- The soft face of a gripper jaw that takes warm plastic mouldings out of a press. Two face each other.
- Datum: the middle of the pad's back, which lies on an aluminium plate 30.5 × 20 mm and 3 mm thick.
- The plate has four 3.5 mm holes on 13.5 × 11 mm, counterbored 5.5 mm wide and 1.5 mm deep from the far side.
- Grips round parts of 35 to 45 mm, lying along or across the pad, and flat ones at its tip.
- Presses with 13 to 27 N in normal use and up to 46 N.
- Parts are at up to 100 °C, must not be marked, and are not painted afterwards.
- At most 6 mm thick, or the largest part no longer passes between the open jaws.
- A setter changes it by hand, without tools or glue.
- 2,000 a year, plus spares.

Heat and unmarked faces point to silicone, and with no painting to follow its traces do no harm. I take 60 Shore A, compression moulded, with the mould parting at the pad's back.

A round part may lie either way, so two shallow vees cross on the face, one 24 mm long and one 18 mm wide. The pad is 5.5 mm thick at the corners and about 3 mm in the middle. The vees' roots and crests are rounded, and so is the rim, which leaves no sharp edge to print on a warm part. The face carries 14 × 11 studs, 0.25 mm high.

Four mushroom pegs hold it. Their 3.5 mm necks fill the holes, and 4.7 mm heads snap out into the counterbores. Each head tapers to 2.8 mm, so it finds its hole and squeezes through. The rubber heads give way again when a worn pad is pulled off, and strip out of the mould in the same way.

The model, in CadQuery:

```python
"""Pad."""

import cadquery as cq

PLATE_W = 20
PLATE_T = 3
PAD_L = 31
PAD_W = PLATE_W
PAD_T = 5.5  # at the four corners
PAD_VALLEY = 2.9  # at the bottom of the two crossing vees
VEE_L = 24
VEE_W = 18
VEE_ROOT_R = 4
VEE_CREST_R = 16
PAD_CORNER_R = 0.8
PAD_EDGE_R = 0.4
STUD_R = 0.4
STUD_H = 0.25
STUD_PITCH = (2, 1.7)
STUD_COUNT = (14, 11)
PEG_PITCH = (13.5, 11)
PEG_D = 3.5
PEG_HEAD_D = 4.7
PEG_RIM = 0.3
PEG_TIP_D = 2.8
PEG_L = 3.3
RECESS_DEPTH = 1.5
PEGS = [(i * PEG_PITCH[0] / 2, j * PEG_PITCH[1] / 2) for i, j in ((-1, -1), (1, -1), (1, 1), (-1, 1))]


def pad_section(length, vee):
    """A section of the pad with one vee."""
    points = [(-length / 2, 0), (length / 2, 0), (length / 2, PAD_T), (vee / 2, PAD_T), (0, PAD_VALLEY), (-vee / 2, PAD_T), (-length / 2, PAD_T)]
    section = cq.Sketch().polygon(points + points[:1])
    for x, y, radius in [(0, PAD_VALLEY, VEE_ROOT_R), *[(s * vee / 2, PAD_T, VEE_CREST_R) for s in (1, -1)]]:
        section = section.reset().vertices(cq.selectors.NearestToPointSelector((x, y, 0))).fillet(radius)
    return section.reset()


def on_rim(edge):
    """Whether the edge lies on the upper outline of the pad."""
    center = edge.Center()
    return edge.BoundingBox().zmin > 1 and max(abs(center.x) - PAD_L / 2, abs(center.y) - PAD_W / 2) > -PAD_EDGE_R


pad = cq.Workplane("XY").box(PAD_L, PAD_W, PAD_T + 1, centered=(True, True, False)).edges("|Z").fillet(PAD_CORNER_R)

# two crossing vees
vee_along = cq.Workplane("XZ", origin=(0, PAD_W, 0)).placeSketch(pad_section(PAD_L + 4, VEE_L)).extrude(2 * PAD_W)
vee_across = cq.Workplane("YZ", origin=(-PAD_L, 0, 0)).placeSketch(pad_section(PAD_W + 4, VEE_W)).extrude(2 * PAD_L)
pad = pad.intersect(vee_along).intersect(vee_across)
pad = pad.edges().filter(on_rim).fillet(PAD_EDGE_R)

# studs stand on the hollowed face
spots = [
    ((i - (STUD_COUNT[0] - 1) / 2) * STUD_PITCH[0], (j - (STUD_COUNT[1] - 1) / 2) * STUD_PITCH[1])
    for i in range(STUD_COUNT[0])
    for j in range(STUD_COUNT[1])
]
body = pad.val()
tops = [
    max(vertex.Z for vertex in cq.Edge.makeLine(cq.Vector(x, y, 1), cq.Vector(x, y, PAD_T + 1)).intersect(body).Vertices())
    for x, y in spots
]
studs = (
    cq.Workplane("XY")
    .pushPoints([(x, y, top + STUD_H - STUD_R) for (x, y), top in zip(spots, tops)])
    .sphere(STUD_R, combine=False)
)
pad = pad.union(studs)

# four mushroom pegs
neck = PLATE_T - RECESS_DEPTH
peg = (
    cq.Workplane("XZ")
    .polyline([
        (0, 0),
        (PEG_D / 2, 0),
        (PEG_D / 2, -neck),
        (PEG_HEAD_D / 2, -neck),
        (PEG_HEAD_D / 2, -neck - PEG_RIM),
        (PEG_TIP_D / 2, -PEG_L),
        (0, -PEG_L),
    ])
    .close()
    .revolve(360, (0, 0, 0), (0, 1, 0))
)
for x, y in PEGS:
    pad = pad.union(peg.translate((x, y, 0)))

result = pad
```
